Requirements for the piece between a hoist's side plate and its flange motor:

- Plate side: a flat machined face of 300 diameter, sunk 1 into the plate. From its middle stands a round flange, 139.95 diameter and 12 high, which has to centre the piece.
- Motor side: IEC flange FF265, 300 diameter, with a spigot of 230 standing 4 high and four holes on a 265 circle.
- M12 studs run from the plate through the piece and the motor's flange.
- The motor's shaft is 45 diameter where it leaves the motor, and turns inside.
- Motor: 98 kg, level, about 450 long, 49 N m.
- The motor's face must lie 25 from the plate's machined face, so that the shaft meets its coupling.

The hall is dry. Twenty are needed a year.

All the interfaces are round and share one axis, so this is a turned disc in S355, 294 across and 25 thick. Turning both recesses true to each other lines the motor up with the drive shaft.

The plate side has a recess of 140, 12.5 deep, which fits over the standing flange with 0.5 to spare, so the disc seats on the plate. The motor side has one of 230, 5 deep, 1 more than the spigot needs. Between them stays a web 7.5 thick, with a 60 bore that clears the shaft by 7.5.

Four 13.5 holes on the 265 circle pass the studs. They lie outside both recesses, in the full 25 of thickness, so the studs clamp solid metal. The motor's weight makes only about 98 x 9.81 x (0.225 + 0.025) = 240 N m at the plate, which is small for four M12 studs.

CAD program (FreeCAD, mm):

```python
"""Motor bracket."""

import math
import FreeCAD as App
import Part
from FreeCAD import Vector

AXLE_FLANGE = 140
AXLE_FLANGE_T = 12
AXLE_RECESS = AXLE_FLANGE_T + 0.5  # the bracket seats on the plate, clear of the standing flange
FF265_FLANGE, FF265_SPIGOT, FF265_PCD, BRACKET_T = 300, 230, 265, 25  # IEC 60072 flange FF265


def polar(radius, angle, centre=(0, 0)):
    return centre[0] + radius * math.cos(math.radians(angle)), centre[1] + radius * math.sin(math.radians(angle))


def bolt_circle(diameter, count, start=0):
    return [polar(diameter / 2, start + 360 * k / count) for k in range(count)]


def turned(start, outside, inside=(), edge=0.8):
    """The half section of a turned piece. From z = start, each step is (diameter, up to z); projecting edges are chamfered, inside and out."""
    def chain(steps):
        starts = [start, *(z for _, z in steps)]
        return [Vector(d / 2, 0, z) for (d, end), begin in zip(steps, starts) for z in (begin, end)]

    points, corners = chain(outside) + chain(inside or [(0, outside[-1][1])])[::-1], []
    for before, point, after in zip(points[-1:] + points, points, points[1:] + points[:1]):
        size = min(edge, (point - before).Length / 3, (after - point).Length / 3)
        if point.x and size > 0.25 and (point - before).cross(after - point).y < 0:
            corners += [point + (other - point).normalize() * size for other in (before, after)]
        else:
            corners.append(point)
    return Part.Face(Part.makePolygon(corners + corners[:1]))


MOTOR_BOLTS = bolt_circle(FF265_PCD, 4, 45)

section = turned(0, [(FF265_FLANGE - 6, BRACKET_T)], [(AXLE_FLANGE, AXLE_RECESS), (60, BRACKET_T - 5), (FF265_SPIGOT, BRACKET_T)])
part = section.revolve(Vector(0, 0, 0), Vector(0, 0, 1), 360)
holes = [Part.makeCylinder(13.5 / 2, BRACKET_T + 2, Vector(x, y, -1)) for x, y in MOTOR_BOLTS]

result = part.cut(holes)
Part.show(result)
```
